A cleaning robot on a sloping solar array hangs from a safety rope if it slips, and this part takes the rope's pull into the frame. It spans the 380 mm between the inner faces of two side plates, each of which has two M6 clearance holes, 20 mm apart in height and centred on the part's middle line. A swivel eye with an M10 shank, 17 mm long, enters its middle from behind. A fall pulls the eye straight back with 3.1 kN. A sealed tub's wall stands 17.5 mm ahead of the middle line. It is wet outdoors, and 300 are needed a year.

The pull bends the bar between the plates: 3,100 N × 380 mm / 4 = 294 N m if I count the ends as free to turn. A plain 25 × 40 mm flat bar of 6061-T6, sawn to 380 mm, is enough. With its 25 mm side along the pull, the M10 hole leaves 30 × 25 mm, a section modulus of 3,125 mm³ and 94 MPa against a yield of 240.

Standing the 40 mm side along the pull would be stiffer, but half of it is 20 mm and would run into the tub's wall. At 12.5 mm the bar keeps 5 mm clear.

The eye's hole is tapped right through, so all 17 mm of its shank engage. Each end has two M6 threads 22 mm deep, and each screw takes 775 N of shear.

CAD program (CadQuery, mm):

```python
"""Rear bar. Along x, about its own middle. It ties the side plates and anchors the safety rope: a fall bends it with 94 MPa at the eye's hole, against a yield of 240."""

import cadquery as cq

PLATE_X = 190
TIE = (25, 40)
TIE_SCREWS = 20
EYE_THREAD = (10, 17)
PITCH = {3: 0.5, 4: 0.7, 5: 0.8, 6: 1, 8: 1.25, 10: 1.5}


def tapped(holes, d, depth):
    """Blind tapped holes at the points of a workplane, drilled three pitches deeper."""
    pitch = PITCH[d]
    return holes.cboreHole(round(d - pitch, 1), d, depth, depth + 3 * pitch)


bar = cq.Workplane("XY").box(2 * PLATE_X, *TIE)
for end in ("<X", ">X"):
    holes = bar.faces(end).workplane(origin=(0, 0, 0)).rarray(1, TIE_SCREWS, 1, 2)
    bar = tapped(holes, 6, 22)
bar = bar.faces("<Y").workplane(origin=(0, 0, 0)).hole(EYE_THREAD[0])  # M10

result = bar
```
